A pallet wrapper's column is held upright by two legs on the floor. This part ties each leg to the column high up, so that the column does not lean toward the load.

Datum: floor level, at the column's side face, measured outward along the leg.
- Lower end: on top of the leg, a tube 80 mm wide with 8 mm corner radii, 115 mm up, centred 854 mm out.
- Upper end: meets a level link tube, 80 x 80 mm, its middle 2,055 mm up. The link's end is cut at 46 degrees, rising outward, centred 148 mm out.
- On one of the pair, two 40 mm square rails meet the inner face at 1,178 and 1,672 mm, and a strap 50 mm high lies on a side face at 803 mm.
- Pull along the part: up to 8 kN.
- Dry indoor hall. 80 a year.

The two end points set a lean of 20 degrees and a centre length of 2,065 mm. A sawn S235 box tube does this with two straight cuts and no tooling.

The joints choose the section. It is 80 mm wide, like the leg and the link, so the side walls line up for welding. At the top, the link's 46 degree cut is 111 mm long. A tube 100 mm deep, leaning 20 degrees, gives a cut of the same length, so the two outlines meet all round. An 80 mm deep tube would leave a step.

Strength is not the limit: 8 kN over about 1,335 mm² of 4 mm wall is 6 MPa.

The lower end is cut level to sit on the leg. Its side walls stand over the leg's rounded corners, so the side welds fill a gap that opens from 1 mm at the wall's inner face to 8 mm at its outer face. Welding closes both ends, so a 6 mm hole near the foot lets the heated air out. The tube is painted after welding.

The part in FreeCAD (millimetres):

```python
"""Brace. The origin is the middle of its lower end, on the leg's top, 115 above the floor and 854 out from the column.
z runs up along the tube, which leans 20 degrees toward the column when built in; +y is the side away from the column."""

import FreeCAD as App
import Part
from FreeCAD import Vector
from math import atan2, cos, degrees, radians, tan


FOOT_T = 15
LEG_W = 80
LEG_H = 100
LEG_WALL = 4
LEG_R = 8
LEG_TOP = FOOT_T + LEG_H
BRACE_D = 100
BRACE_LEAN = 20
LINK_H, LINK_Z = 80, 2055
BRACE_L = (LINK_Z - LEG_TOP) / cos(radians(BRACE_LEAN))
KNEE_MITRE = degrees(atan2(LINK_H, BRACE_D / cos(radians(BRACE_LEAN)) - LINK_H * tan(radians(BRACE_LEAN))))
VENT_D, VENT_AT = 6, 90  # welded tubes breathe through one hole
NORTH = Vector(0, 1, 0)


def rounded_bar(width, height, corner, length):
    bar = Part.makeBox(width, height, length, Vector(-width / 2, -height / 2, 0))
    return bar.makeFillet(corner, [e for e in bar.Edges if e.BoundBox.ZLength > length / 2])


def box_section(width, height, wall, corner, length):
    outside = rounded_bar(width, height, corner, length)
    inside = rounded_bar(width - 2 * wall, height - 2 * wall, corner - wall, length)
    return outside.cut(inside)


tube = box_section(LEG_W, BRACE_D, LEG_WALL, LEG_R, BRACE_L + 2 * BRACE_D)
tube = tube.translated(Vector(0, 0, -BRACE_D))

# side view between the two saw cuts, wider than the tube
foot_rise = BRACE_D * tan(radians(BRACE_LEAN))
knee_rise = BRACE_D * tan(radians(KNEE_MITRE - BRACE_LEAN))
side = Part.makePolygon([
    Vector(-LEG_W, -BRACE_D, foot_rise),
    Vector(-LEG_W, BRACE_D, -foot_rise),
    Vector(-LEG_W, BRACE_D, BRACE_L + knee_rise),
    Vector(-LEG_W, -BRACE_D, BRACE_L - knee_rise),
    Vector(-LEG_W, -BRACE_D, foot_rise),
])
part = tube.common(Part.Face(side).extrude(Vector(2 * LEG_W, 0, 0)))

vent = Part.makeCylinder(VENT_D / 2, LEG_WALL, Vector(0, -BRACE_D / 2, VENT_AT), NORTH)
result = part.cut(vent).removeSplitter()
Part.show(result)
```
